- Front face of a desktop power source: it frames a display, carries four push buttons and covers the steel front panel.
- Datum: the panel's front, mid-width, at the case's lower edge.
- Case outline to cover: 174 wide, 250 high.
- Display: centred at height 185, its frame 83 × 50 and standing 15.7 in front of the panel; visible area 72 × 40.
- Buttons: M12 barrels at height 115, at −39, −13, 13 and 39, each with a nut behind. They suit a wall of a few millimetres.
- Fixing: four 3.5 × 13 tapping screws from inside the 1.5 mm panel, at ±73, heights 30 and 220. None may show.
- Indoors; pressed by fingers all day.
- 200 a year; no mould can be paid for.

Without a mould, the bezel is routed from 20 mm ABS plate, inside up. It cuts cleanly, holds tapping screws and is coloured right through, so it needs no paint.

The depth follows from the display. A 17 mm pocket clears its frame by 1.3 mm and leaves a 3 mm face, which suits the buttons' nuts. The window is 76 × 44, which shows the whole visible area and still hides the frame's edges.

The pocket leaves a solid block, 22 × 38 mm, in each corner. The screws bite there, in 2.8 mm holes 14 mm deep. They stop about 5 mm short of the front, so nothing shows. Elsewhere the rim is 3 mm thick.

Inside corners have a 5 mm radius, so a 10 mm cutter can clear the deep pocket. The four button holes are 12.2 mm, a free fit on the barrels.

CAD program (build123d, mm):

```python
"""Bezel."""

import math
from collections import namedtuple
from build123d import *

UP = (0, 0, 1)
RIGHT = (1, 0, 0)
LEFT = (-1, 0, 0)
BACK = (0, 1, 0)
SIDES = (-1, 1)
ON = (Align.CENTER, Align.CENTER, Align.MIN)
TAP_DRILL = {2.5: 2.05, 3: 2.5, 4: 3.3, 5: 4.2, 6: 5, 8: 6.8, 16: 15}
DRILL_POINT = 118
CASE_H = 250
CASE_W = 174
BEZEL_T, BEZEL_WALL, BEZEL_R, BEZEL_LAND, BEZEL_CORNER, BEZEL_INSIDE_R = 20, 3, 4, 22, 38, 5
BEZEL_SCREWS = [(j * 73, z) for j in SIDES for z in (30, CASE_H - 30)]
SCREEN_Z = 185
SCREEN_W = 76
SCREEN_H = 44
KEY_Z = 115
KEY_YS = (-39, -13, 13, 39)
KEY_HOLE = 12.2
Drilling = namedtuple("Drilling", "at along d depth end thread sink", defaults=("through", 0, 0))
BEZEL_HOLES = [Drilling((0, y, z), LEFT, 2.8, 14, "point") for y, z in BEZEL_SCREWS]
BEZEL_FACE_HOLES = [Drilling((BEZEL_WALL - BEZEL_T, y, KEY_Z), LEFT, KEY_HOLE, BEZEL_WALL) for y in KEY_YS]


def at(x, y, z, up=UP, along=None):
    """A place, with the piece's z toward up and its x toward along."""
    return Location(Plane((x, y, z), along or (BACK if abs(up[0]) > 0.9 else RIGHT), up))


def drill(holes):
    """Cuts drilled and tapped holes into the piece that is being built."""
    for hole in holes:
        core = TAP_DRILL[hole.d] if hole.thread else hole.d
        with Locations(at(*hole.at, hole.along)):
            Cylinder(core / 2, hole.depth, align=ON, mode=Mode.SUBTRACT)
            if hole.thread:
                Cylinder(hole.d / 2, hole.thread, align=ON, mode=Mode.SUBTRACT)
            if hole.sink:
                Cone(hole.sink / 2, 0, hole.sink / 2, align=ON, mode=Mode.SUBTRACT)
            if hole.end == "point":
                with Locations((0, 0, hole.depth)):
                    Cone(core / 2, 0, core / 2 / math.tan(math.radians(DRILL_POINT / 2)), align=ON, mode=Mode.SUBTRACT)


def outline(plane, corners):
    """A sketch through corners (x, y) or (x, y, radius)."""
    with BuildSketch(plane) as sketch:
        Polygon(*[corner[:2] for corner in corners], align=None)
        for x, y, *radius in corners:
            if any(radius):
                fillet(sketch.vertices().sort_by_distance((x, y, 0))[0], radius[0])
    return sketch.sketch


BEZEL_ROOM = [(j * y, CASE_H / 2 + k * z, BEZEL_INSIDE_R) for j, k, way in ((1, -1, 1), (1, 1, -1), (-1, 1, 1), (-1, -1, -1))
              for y, z in [(CASE_W / 2 - BEZEL_LAND, CASE_H / 2 - BEZEL_WALL), (CASE_W / 2 - BEZEL_LAND, CASE_H / 2 - BEZEL_CORNER), (CASE_W / 2 - BEZEL_WALL, CASE_H / 2 - BEZEL_CORNER)][::way]]

with BuildPart() as bezel:
    with BuildSketch(Plane.YZ):
        RectangleRounded(CASE_W, CASE_H, BEZEL_R, align=(Align.CENTER, Align.MIN))
    extrude(amount=-BEZEL_T)
    extrude(outline(Plane.YZ, BEZEL_ROOM), amount=BEZEL_T - BEZEL_WALL, dir=LEFT, mode=Mode.SUBTRACT)
    with BuildSketch(Plane.YZ):
        with Locations((0, SCREEN_Z)):
            RectangleRounded(SCREEN_W, SCREEN_H, BEZEL_INSIDE_R)
    extrude(amount=-BEZEL_T, mode=Mode.SUBTRACT)
    drill(BEZEL_HOLES + BEZEL_FACE_HOLES)

result = bezel.part
```
